On each side of a prosthetic ankle, a bearing of 12 x 24 x 6 mm sits in the moving shank, but the fixed axle through it is only 10 mm thick. Between the bearing's outer face and the foot's side wall is a gap of 1.0 mm.

The piece wanted here centres the axle in the outer half of the bearing's bore and keeps that gap. A second sleeve fills the inner half, from the other side. The inner ring's face is 15.8 mm in outside diameter; nothing may touch the seal or the outer ring beyond it.

It carries 0.8 kN across the axle. It must stay in the bearing while the shank is slid in between the side walls from behind, before the axle goes in. Rain reaches it. 24 a year.

A small collar with a spigot does both jobs. It is turned in one piece from stainless 303, which cuts freely and stands rain without plating.

The spigot is 12.01 mm in diameter, a light press in the inner ring, so the spacer cannot drop out while the shank goes in. It is 2.8 mm long, 0.2 mm short of half the bearing, so it cannot meet the sleeve from the other side. Its bore is 10.04 mm, which lets the axle slide in by hand. Under 0.8 kN the pressure is 800 / (10 x 2.8) = 29 MPa, little for steel.

The collar is 15 mm across and bears on the inner ring only. At 0.95 mm thick it leaves 0.05 mm of side play, which lets the shank slide in. When the axle is screwed tight, its head draws the side wall against the collar and closes that play; the squeeze then passes through the inner ring alone, to the sleeve on the other side. The edges have 0.3 mm chamfers, and the one on the spigot starts the press.

The part in FreeCAD (millimetres):

```python
"""Outer spacer."""

import FreeCAD as App
import Part
from FreeCAD import Vector

RUNNING = 0.04  # the bore is so much larger than the axle's 10 mm
SEATED = 0.02  # the spigot is half of this larger than the bearing's bore
FRAME_HALF, CHEEK = 31.5, 2.5
CHEEK_IN = FRAME_HALF - CHEEK
BRACKET_HALF = 28
ANKLE_BEARING = (12, 24, 6)  # 6901
AXLE_D = 10
SPACER_D = 15
SIDE_PLAY = 0.05


def turned(*profile):
    """A body of revolution about z through (r, z)."""
    points = [Vector(r, 0, z) for r, z in profile]
    face = Part.Face(Part.makePolygon(points + points[:1]))
    return face.revolve(Vector(0, 0, 0), Vector(0, 0, 1), 360)


OUTER_SPACER = CHEEK_IN - BRACKET_HALF - SIDE_PLAY


def spacer_profile(flange):
    """A collar whose spigot is pressed into the bearing's inner ring, which holds it while the shank goes in"""
    bore, seat, rim, spigot = (AXLE_D + RUNNING) / 2, (ANKLE_BEARING[0] + SEATED / 2) / 2, SPACER_D / 2, ANKLE_BEARING[2] / 2 - 0.2
    return [(bore, flange), (rim - 0.3, flange), (rim, flange - 0.3), (rim, 0), (seat, 0), (seat, 0.3 - spigot), (seat - 0.3, -spigot), (bore, -spigot)]


result = turned(*spacer_profile(OUTER_SPACER))
Part.show(result)
```
